- **Job:** hold 120 kg of silicon in a crystal puller while it melts and a crystal is drawn. Used for one run; 10,000 needed a year.
- **Seat:** a graphite cup, datum at its lowest point on the axis. Floor dished to R610 mm, corner R120 mm tangent to floor and wall, bore 615 mm. Entry is straight down.
- **Headroom:** a heat shield 460 mm above the datum.
- **Charge:** cold lumps at 1.35 kg per litre, none above the rim. Molten, at 2.55 kg per litre, at least 100 mm of wall stays free.
- **Handling:** 250 N across the rim; lifted by hand, 20 kg at most.
- **Environment:** 1,450 °C, argon at 20 mbar on both sides, heat radiated by the cup.
- **Melt:** must receive no bubbles or chips, nor show the cup's hot patches. Any surface it reaches may hold at most 50 ppm of metals.
- **Shop:** no arc furnace.

Silicon dissolves whatever holds it, so the bowl is quartz glass, which gives up mainly silicon and oxygen. The glass creeps at 1,450 °C, so the outside copies the cup: R610 dish, R120 corner, straight wall. At 609.6 mm diameter it has 2.7 mm of play a side.

The lumps need 89 litres. A height of 410 mm gives 98, and leaves about 186 mm of wall above the melt.

The wall is an even 9 mm. Of this, 6 mm is opaque to spread the cup's radiation; 3 mm is bubble-free lining, of which a run dissolves about 1 mm. Squeezed at the rim, a 6 mm wall would see about 36 MPa, against 30 allowed; 9 mm sees 16. The bowl weighs 17.5 kg.

Without an arc furnace, it is blown and tooled on the glass lathe from two nested tubes, then annealed. The rim is ground flat, with 1 mm chamfers on both edges against chipping.

CAD program (OpenSCAD, mm):

```openscad
// Crucible.

$fn = 360;

DIAMETER = 24 * 25.4;  // +-4.5; seats in the puller's 24 inch graphite susceptor; the outside is tooled on graphite, not moulded and blasted
HEIGHT = 410;  // +-3, from the rim to the lowest point of the dish
OPAQUE_LAYER = 6;  // bubble-filled outside, which spreads the heat
CLEAR_LINING = 3;  // bubble-free inside, of which the melt dissolves about 1
WALL = OPAQUE_LAYER + CLEAR_LINING;  // the layers are fused all over into one body
CORNER_R = 120;  // as the corner of the susceptor
BOTTOM_R = 610;  // dished to the floor of the susceptor, tangent to the corner
RIM_CHAMFER = 1;  // on both edges against chipping
RADIUS = DIAMETER / 2;
BOTTOM_ANGLE = asin((RADIUS - CORNER_R) / (BOTTOM_R - CORNER_R));

BOTTOM_CENTRE = [0, BOTTOM_R];
CORNER_CENTRE = [RADIUS - CORNER_R, BOTTOM_R - (BOTTOM_R - CORNER_R) * cos(BOTTOM_ANGLE)];
BOTTOM_STEPS = ceil($fn * BOTTOM_ANGLE / 360);
CORNER_STEPS = ceil($fn * (90 - BOTTOM_ANGLE) / 360);

// point on an arc, with the angle measured from straight down
function arc_point(centre, r, angle) = centre + r * [sin(angle), -cos(angle)];

// dish and corner, from the axis out to the straight wall
function dish(inset) = concat(
    [for (i = [0 : BOTTOM_STEPS - 1])
        arc_point(BOTTOM_CENTRE, BOTTOM_R - inset, BOTTOM_ANGLE * i / BOTTOM_STEPS)],
    [for (i = [0 : CORNER_STEPS])
        arc_point(CORNER_CENTRE, CORNER_R - inset,
                  BOTTOM_ANGLE + (90 - BOTTOM_ANGLE) * i / CORNER_STEPS)]
);

function reversed(points) = [for (i = [len(points) - 1 : -1 : 0]) points[i]];

module profile() {
    polygon(concat(
        dish(0),
        [
            [RADIUS, HEIGHT - RIM_CHAMFER],
            [RADIUS - RIM_CHAMFER, HEIGHT],
            [RADIUS - WALL + RIM_CHAMFER, HEIGHT],
            [RADIUS - WALL, HEIGHT - RIM_CHAMFER]
        ],
        reversed(dish(WALL))
    ));
}

module crucible() {
    rotate_extrude() profile();
}

crucible();
```
